- Job: the upper face of the hollow crossbar at the end of a robot cell's base. It closes the crossbar and anchors the infeed conveyor.
- Datum: middle of the edge next to the base's spine; x away from the spine, y along the crossbar, to the right as one looks away from the spine. The upper face is 130 above the floor.
- Upright walls stand under it, with outer faces at x = 0 and x = 250, and end walls with outer faces at y = ±705. Two ribs cross at y = ±330.
- The conveyor's angle lies on top. Its 6.6 mm holes come at x = 228, y = -290 and -140. A conveyor placed further along needs y = 10 and 160 too.
- The inside can't be reached once the base stands on the floor.
- Load: a person of 100 kg may step on it.
- Dusty indoor floor, washed down. 150 a year.

The walls set the outline, 250 x 1410, so what is left to choose is the plate and how the conveyor is held. I take flat S235, laser-cut, because it welds to the walls and needs no tool.

Nobody can hold a nut inside the closed crossbar, so the plate itself is tapped M6 at all four places. That asks for about one diameter of thread, hence 6 mm. The same 6 mm carries a foot: 1000 N in the middle of the 238 mm between the walls, spread over a strip 240 wide, gives 59,500 / 1440 = 41 MPa.

All four threads are made in every plate, so a conveyor can be moved along without drilling on site. The plate is powder-coated after welding.

The part in FreeCAD (millimetres):

```python
"""Crossbar top.

Here x runs toward the spine, and the edge next to it lies at x = -545, so a hole at x = -773 is the brief's 228.
y is the brief's. The underside lies at z = 0, and the upper face at z = 6.
"""

import FreeCAD as App
import Part
from FreeCAD import Vector

SPINE_X = (-545, 770)
BAR_W, BAR_HALF, BAR_T = 250, 705, 6
CONVEYOR_AT = (-1215, -215)
TIE_SLOTS = 150


def drill(shape, places, d, depth):
    return shape.cut([Part.makeCylinder(d / 2, depth, p, Vector(0, 0, -1)) for p in places])


def block(x, y, z):
    return Part.makeBox(x[1] - x[0], y[1] - y[0], z[1] - z[0], Vector(x[0], y[0], z[0]))


BAR_X = SPINE_X[0] - BAR_W


def tie_screws(z, count=2):
    """The crossbar has two more, for a conveyor that stands further along."""
    return [Vector(BAR_X + 22, CONVEYOR_AT[1] + (k - 0.5) * TIE_SLOTS, z) for k in range(count)]


def make_crossbar_top():
    top = block((BAR_X, SPINE_X[0]), (-BAR_HALF, BAR_HALF), (0, BAR_T))
    return drill(top, tie_screws(BAR_T, 4), 6, BAR_T)


result = make_crossbar_top()
Part.show(result)
```
